- Ties the two halves of a drone's landing gear together beside its tank, steadies the tank and carries a battery box.
- Datum: middle of the rail, which lies level.
- It crosses over two 20 mm rails at ±237.5 mm, on saddles shaped for a 20 mm tube. A vertical M4 bolt goes through each crossing.
- Tank brackets clamp round it at ±130 mm; they fit a 20 mm tube and are 12 mm wide.
- The battery box hangs on two level M5 bolts at ±60 mm, on one of the two rails.
- Loads in a 3 g landing: 400 N of pull along the rail; from the box, up to 300 N down and 92 N level.
- Outdoors, under a tank that may drip fertiliser.
- 240 a year.

The saddles and brackets settle a 20 mm round tube, which leaves its wall, length and alloy to choose.

The box bends it most. With 150 N at each M5 bolt, 177.5 mm from the crossing, the moment is 27 N m. A 1.5 mm wall has a section modulus of 375 mm³, giving 71 MPa. The 400 N pull bears on the M4 bolt's two walls with 400 / (2 × 4 × 1.5) = 33 MPa. Both are light work for 7075-T6.

I saw it to 520 mm, which leaves 22.5 mm beyond each crossing bolt. The crossing holes are vertical, 4.5 mm; the box holes are level, 5.5 mm. One jig drills both directions. Both rails get the box holes though only one uses them, so the shop makes and stocks a single piece. Anodising protects it from fertiliser.

The model, in CadQuery:

```python
"""Side rail. It runs along z from one end at z = 0, so its middle, the datum, is at z = 260; y is up."""

import math
import cadquery as cq

CLEAR = {4: 4.5, 5: 5.5}    # clearance holes
SKID_Y = 345
LEAN = 16
RAIL_D, GEAR_WALL = 20, 1.5
RAIL_S, RAIL_OFF = 303, 25
SIN, COS = math.sin(math.radians(LEAN)), math.cos(math.radians(LEAN))
RAIL_Y = SKID_Y - RAIL_S * SIN - RAIL_OFF * COS
SIDE_L = 520
BOX_BOLT_Y = 60

tube = cq.Workplane("XY").circle(RAIL_D / 2).circle(RAIL_D / 2 - GEAR_WALL).extrude(SIDE_L)

rail_holes = (
    cq.Workplane("XZ")
    .pushPoints([(0, SIDE_L / 2 + s * RAIL_Y) for s in (-1, 1)])
    .circle(CLEAR[4] / 2)
    .extrude(RAIL_D, both=True)
)
box_holes = (
    cq.Workplane("YZ")
    .pushPoints([(0, SIDE_L / 2 + s * BOX_BOLT_Y) for s in (-1, 1)])
    .circle(CLEAR[5] / 2)
    .extrude(RAIL_D, both=True)
)

result = tube.cut(rail_holes).cut(box_holes)
```
